In a robot's wrist, this shaft takes the last axis's drive from a tube in the forearm and turns a bevel gear. Distances run from the apex of the bevel pair. The gear has a 15 mm bore with a 5 mm keyway and reaches from 22 to 48.5 mm; a 15 x 32 x 9 ball bearing follows directly. A lip seal runs on 15 mm at 109 to 112, and a bronze bush on 15 mm at 420 to 432. Between them the shaft passes through another, hollow shaft with a 16 mm bore.

The tube has an internal spline of 27 teeth, module 0.5, and reaches over the shaft from its tip at 466 back to 446. The shaft runs at 3,000 rpm with 20 N m at peak; the gear pushes it about 200 N away from the apex. Oil lies on the gear's side of the seal. We need 400 a year.

Gear, bearing, seal and bush all ask for 15 mm, so the shaft is one plain diameter from 18 to 436 mm. That lets me grind it centreless after turning. At 14.98 mm it lets gear and bearing slide on; retaining compound then keeps the bearing's inner ring from creeping. 42CrMo4 takes a hardened track where the seal runs.

Two circlip grooves hold gear and bearing together as a pack, one in front of the gear and one behind the bearing. The gear's thrust goes straight into the bearing's inner ring. A closed keyseat, 3 mm deep, lies under the gear, from 24 to 40 mm.

The spline is hobbed on the last 20 mm. Its tips measure 14.5 mm, so the seal and bush slide over it. A 12 mm neck, 10 mm long, lets the hob run out. It is the thinnest round section, and 20 N m causes 16T/πd³ = 59 MPa there, which is modest for this steel.

CAD program (CadQuery, mm):

```python
"""A6 input shaft."""

import math
import cadquery as cq

EXTENSION_L = 400
FOREARM_L = 1100 + EXTENSION_L
SLIP = 0.02
LEAD_IN = 0.5
KEY_PRESS = 0.04
KEY_W, KEY_L, KEY_DEPTH = 5, 16, 3
CIRCLIP_GROOVE, CIRCLIP_T = 14.3, 1  # DIN 471: groove, thickness
SPUR_M = 2
SPUR_Z = 47
BACKLASH = 0.16
SPUR_STEP = SPUR_M * SPUR_Z
A6_CROSS = -2 * SPUR_STEP
BEVEL_FRONT = 22
BEVEL_BACK = 42
A6_BEARING = 48.5
CORE_D = 15
TUBE_BORE, TUBE_END, TUBE_SPLINE = 13, 866, 20
SPLINE_M = 0.5
SPLINE_NECK = 10


def polar(r, angle):
    return r * math.cos(math.radians(angle)), r * math.sin(math.radians(angle))


def involute(module, teeth, r, backlash):
    """Half the angle that a 20 degree tooth takes at a radius."""
    pitch = module * teeth / 2
    roll = lambda a: math.tan(a) - a
    return math.degrees((math.pi * module / 2 - backlash) / (2 * pitch) + roll(math.radians(20)) - roll(math.acos(min(pitch * math.cos(math.radians(20)) / r, 1))))


def gear_outline(sketch, module, teeth):
    """Draws the closed outline of a gear on a workplane."""
    pitch = module * teeth / 2
    root, tip = pitch - 1.25 * module, pitch + module
    start = max(root, pitch * math.cos(math.radians(20)))
    for k in range(teeth):
        middle = 360 * k / teeth
        up, down = [[polar(r, middle + s * involute(module, teeth, r, BACKLASH * module / SPUR_M / 2)) for r in (root, start, (2 * start + tip) / 3, tip)] for s in (-1, 1)]
        sketch = sketch.lineTo(*up[0]) if k else sketch.moveTo(*up[0])
        sketch = (
            sketch.lineTo(*up[1])
            .threePointArc(up[2], up[3])
            .lineTo(*down[3])
            .threePointArc(down[2], down[1])
            .lineTo(*down[0])
        )
    return sketch.close()


SHAFT_TIP = BEVEL_FRONT - 4
A6_END = A6_CROSS + FOREARM_L - TUBE_END + TUBE_SPLINE  # along the wrist shaft, toward the arm

teeth = round(TUBE_BORE / SPLINE_M) + 1
spline_start = A6_END - TUBE_SPLINE
neck_start = spline_start - SPLINE_NECK  # a neck behind the spline for the cutter's run-out
shaft_r = (CORE_D - SLIP) / 2
neck_r = SPLINE_M * (teeth - 3) / 2
spline_r = SPLINE_M * (teeth + 2) / 2

# up the outside, with every outer corner chamfered
part = (
    cq.Workplane("XZ")
    .polyline([
        (0, SHAFT_TIP),
        (shaft_r - LEAD_IN, SHAFT_TIP),
        (shaft_r, SHAFT_TIP + LEAD_IN),
        (shaft_r, neck_start - LEAD_IN),
        (shaft_r - LEAD_IN, neck_start),
        (neck_r, neck_start),
        (neck_r, spline_start),
        (spline_r - LEAD_IN, spline_start),
        (spline_r, spline_start + LEAD_IN),
        (spline_r, A6_END - LEAD_IN),
        (spline_r - LEAD_IN, A6_END),
        (0, A6_END),
    ])
    .close()
    .revolve(360, (0, 0), (0, 1))
)

# circlip grooves, before the bevel gear and after the bearing
for z in (BEVEL_FRONT - CIRCLIP_T - 0.15, A6_BEARING + 9 + 0.05):
    groove = (
        cq.Workplane("XY", origin=(0, 0, z))
        .circle((CORE_D + 2) / 2)
        .circle(CIRCLIP_GROOVE / 2)
        .extrude(CIRCLIP_T + 0.1)
    )
    part = part.cut(groove)

# spline for the drive tube
gaps = cq.Workplane("XY", origin=(0, 0, spline_start)).circle(SPLINE_M * teeth)
gaps = gear_outline(gaps, SPLINE_M, teeth).extrude(TUBE_SPLINE)
part = part.cut(gaps)

# keyseat of the bevel gear
keyseat = (
    cq.Workplane("YZ", origin=(CORE_D / 2, 0, (BEVEL_FRONT + BEVEL_BACK) / 2))
    .slot2D(KEY_L + 0.1, KEY_W - KEY_PRESS, 90)
    .extrude(-KEY_DEPTH)
)
part = part.cut(keyseat)

result = part
```
